A battery hatch on a hire robot is undone at every pack change, and its M6 screws need something to hold in behind a 4 mm wall of aluminium 5052. Measured from the middle of the 144 × 67 mm opening, the screws stand 82 mm to each side and 22 mm above and below; a 140 mm wide pack slides through the opening, and its box ends 9.7 mm behind the wall at the closest point. In a 10 g knock the 5.2 kg pack pushes on the hatch with 510 N. It does so through a pad 20.3 mm below the opening's middle, so the lower two screws take 510 × 42.3 / 44 = 490 N, or 245 N each. Each robot needs one such piece on either side of the opening, 200 a year.

The force is small; what counts is a thread that lasts. The wall alone would give an M6 screw four turns, and is too thin for a steel thread insert 6 mm long. A bar 8 mm thick holds such an insert, which gives six turns, and still fits in the 9.7 mm before the battery box.

The bar is 5052, like the wall, so that it can be welded there. It is laser-cut from plate as a plain 16 × 70 mm rectangle, and two holes, 44 mm apart, are tapped 7.3 mm across for M6 wire thread inserts.

The width leaves 4.35 mm of metal on each side of the tapped holes. Centred on the screws, the bar's edge lies 2 mm back from the opening, where the pack can't catch on it. A closed frame would add metal above and below, where there are no screws.

Aluminium threads do wear with daily use, and plain ones, in a bar that is welded in, wouldn't give the thread that lasts. So the screws turn in stainless steel: both holes take M6 stainless wire thread inserts, 6 mm long. The holes are tapped on the bench, and the inserts are fitted from inside the hull after welding. Their tangs, which point at the wall, are then broken off to let the screws in.

The model, in build123d:

```python
"""Hatch frame. One of the two bars behind the wall, which take the hatch's screws.

The origin is the middle of the bar, 82 to the side of the opening's middle; y points up, and z = 0 is the face away from the wall.
"""

from build123d import *

BAY = (144, 67)
BAY_RIM = (20, 9.5)
BAY_FRAME = (70, 8)
BAY_SCREWS = [(sx * (BAY[0] + BAY_RIM[0]) / 2, sy * 22) for sx in (-1, 1) for sy in (-1, 1)]
INSERT_THREAD = 7.3  # across the thread that takes an M6 wire insert, 6 long
UP = (Align.CENTER, Align.CENTER, Align.MIN)
DOWN = (Align.CENTER, Align.CENTER, Align.MAX)


def drill(places, d, depth=None):
    """Holes into the piece being built, from each place along its -z; without a depth, through all."""
    with Locations(*places):
        if depth:
            Cylinder(d / 2, depth, align=DOWN, mode=Mode.SUBTRACT)
        else:
            Hole(d / 2)


with BuildPart() as frame:
    Box(BAY_RIM[0] - 4, *BAY_FRAME, align=UP)
    drill([(0, y) for x, y in BAY_SCREWS if x > 0], INSERT_THREAD)

result = frame.part
```
